Inside the ring finger of a prosthetic hand, a flat strut makes the outer half of the finger bend as the knuckle turns. It runs from a fixed rod, 3.96 mm across, to a hardened 3 mm pin in the outer half. The centres must be 39.9 mm apart.

The strut moves in a channel 2.3 mm wide. The knuckle's boss, 4.6 mm in radius, is in the way: with the hand wide open, its centre lies 6.7 mm to one side of the line between the pins, 4 mm along from the rod.

When the finger is forced, the strut is pushed together with 840 N. Both ends swing under that load, greased, beneath a glove. We build 200 a year.

A flat strut in a narrow channel is a profile cut from sheet: laser-cut, with reamed holes and ground eyes. At 2 mm thick it leaves 0.3 mm in the channel.

The pins decide the steel. At 840 N the small eye bears with 840 / (3 × 2) = 140 MPa while it swings, so I use 42CrMo4, hardened and blackened.

The shank is 3.2 mm wide. A straight one would pass the knuckle's boss with 0.5 mm to spare. I bend its outline 1 mm away, with the knee 7 mm from the rod, which about doubles that gap. The price is bending: 840 N × 1 mm adds 246 MPa to the 131 MPa of plain compression, which the hardened steel takes. Sideways it buckles at about 2,800 N.

The eyes have radii of 2.9 and 2.4 mm, close to 0.9 mm of wall round each hole. The bores are 4 and 3.03 mm.

The model, in build123d:

```python
"""Ring link."""

from math import cos, radians, sin
from build123d import *

def polar(radius, lean):
    return Vector(radius * sin(radians(lean)), radius * cos(radians(lean)))


def leaned(vector, lean):
    return vector.rotate(Axis.Z, -lean)


DOWEL_FREE = 0.03
RIM = 183
KNUCKLE = Vector(-14.5, RIM + 54.8)
ANCHOR_ARM = polar(7.8, 85)  # fixed end of the finger links
ANCHOR = KNUCKLE + ANCHOR_ARM
FINGERS = {"little": (-39, 29), "ring": (-22, 41), "middle": (-4.5, 47), "index": (18.5, 47)}
FINGER_LEAN, MIDDLE_BEND = 17, 37  # as the hand stands, 1 degree short of the pinch
JOINT_OFFSET = 3.5
CRANK = polar(7, -124)  # the link's pin, from the middle joint
LINK_T, LINK_W, LINK_EYE_RS, LINK_KNEE, LINK_PIN_D = 2, 3.2, (2.9, 2.4), (7, 1), 3
ANCHOR_D = 4


def middle_joint(length):
    return KNUCKLE + leaned(Vector(JOINT_OFFSET, length), FINGER_LEAN)


def link_pin(length):
    return middle_joint(length) + leaned(CRANK, FINGER_LEAN + MIDDLE_BEND)


def link_holes(length):
    return [(Vector(0, 0), ANCHOR_D), (Vector(0, (link_pin(length) - ANCHOR).length), LINK_PIN_D + DOWEL_FREE)]


length = FINGERS["ring"][1]

holes = link_holes(length)
knee = Vector(LINK_KNEE[1], LINK_KNEE[0])
with BuildPart() as part:
    with BuildSketch():
        for (centre, _), radius in zip(holes, LINK_EYE_RS):
            SlotCenterPoint((centre + knee) / 2, knee, LINK_W)
            with Locations(centre):
                Circle(radius)
    extrude(amount=LINK_T)
    for centre, diameter in holes:
        with Locations(centre):
            Hole(diameter / 2)

result = part.part
```
